A sleeved cable loom, 26 mm thick, comes out past the edge of an upright plate and turns down toward the robot's rail. It needs a fixed eye there, so that a 20 mm wide hook-and-loop strap can hold it.

The only fixing point is one M5 thread behind a clear hole in the plate; call the hole's centre on the outer face the datum, with x forward and z up. The loom passes at about x = 74, z = -5 mm, some 8 mm out from the face. The plate's front edge runs straight up at x = 16.7 mm, and the strap has to pass behind the eye ahead of that edge.

Keep clear of the drive beside it. A pulley 43 mm across turns at (-2, 59), and its belt runs down and back, its outer surface 13 mm from the datum. Both lie within 14 mm of the face.

The strap may be pulled by hand. One robot a year, one eye each.

A hand-tight strap is a light load and only one is needed, so the eye is printed in PETG. It lies with its outer face on the bed, and the layers then run round the window, in the direction in which the strap pulls.

It is 16 mm thick, which gives the strap a broad edge to turn over. The screw passes through a 5.5 mm hole at the rear end.

The body reaches forward from the screw, toward the loom, and up. Its window has a sloping front side with about 25 mm of straight edge, so a 20 mm strap lies flat. The strip that the strap pulls on is at least 5 mm wide and 16 mm deep.

The rear end is rounded close round the screw and stays about 3 mm from the belt. The upper edge slopes away from the pulley and clears its rim by 9 mm. The corners of the outline and the window are rounded to spare the sleeve. The edges round both faces are drawn square, and the strap turns over them, so they are broken by about 0.5 mm with a file after printing.

With a plain back, only friction would keep the eye from turning on its one screw. Once the PETG has crept, perhaps 500 N of clamp is left. With a friction of 0.2, at mean radii of about 5 mm on the plate and 4 mm under the head, that holds 0.9 N m. A pull of 25 N on the strip, 36 mm from the screw, overcomes it, and 12 degrees of turn upward would bring the upper edge against the pulley. So the eye has a rib on its back that bears on the plate's front edge: 3 mm high, from x = 16.9 to 19.6 mm and from z = -7 to 33 mm. With its gap and the play on the screw, 0.5 mm in all, it stops the eye after about 1 degree upward or 4 degrees downward.

A pull of 50 N leaves 0.9 N m to the rib. Upward, that is 27 N at its upper end. Downward, toward the loom, it is 130 N at its lower end, only 7 mm below the screw. There a rib 2.7 mm wide would be bent to about 23 MPa across its layers, which is too near what printed PETG holds. Below the window it is therefore widened to 5.7 mm, which brings this down to about 6 MPa. The strap passes ahead of it.

The model, in CadQuery:

```python
"""Loom loop. x and y here are the brief's x and z, with the brief's datum at (43.35, 302); z runs outward from the plate's outer face."""

import cadquery as cq

CLEAR5 = 5.5
GUSSET = 3
BAR = 12.7
CHUTE_RIGHT = 34
RIGHT_BARS = [(CHUTE_RIGHT + GUSSET + BAR / 2, z) for z in (135, 302)]
LOOP_T, LOOP_OUTLINE = 16, [(27, 298, 6), (62, 292, 10), (94, 330, 12), (80, 356, 12), (66, 343, 10)]
LOOP_WINDOW = [(63, 301, 3), (87, 331, 7), (78, 346, 6), (63, 327, 3)]
# the rib on the back bears on the plate's front edge, and is wider below the window
LOOP_RIB_H, LOOP_RIB = 3, [(60.25, 295), (63.5, 295), (66, 298), (66, 305), (62.95, 305), (62.95, 335), (60.25, 335)]


def slab(points, z0, z1):
    """Extrudes a polygon from z0 to z1."""
    return cq.Workplane("XY").workplane(offset=z0).polyline(points).close().extrude(z1 - z0)


def rounded(corners, z0, z1):
    """A slab from a polygon of (x, y, corner radius)."""
    body = slab([(x, y) for x, y, r in corners], z0, z1)
    for x, y, r in corners:
        body = body.edges(cq.selectors.NearestToPointSelector((x, y, (z0 + z1) / 2))).fillet(r)
    return body


holes = cq.Workplane("XY").workplane(offset=-1).pushPoints(RIGHT_BARS[1:]).circle(CLEAR5 / 2).extrude(21)

loop = (
    rounded(LOOP_OUTLINE, 0, LOOP_T)
    .union(slab(LOOP_RIB, -LOOP_RIB_H, 0))
    .cut(rounded(LOOP_WINDOW, -1, 20))
    .cut(holes)
)

result = loop
```
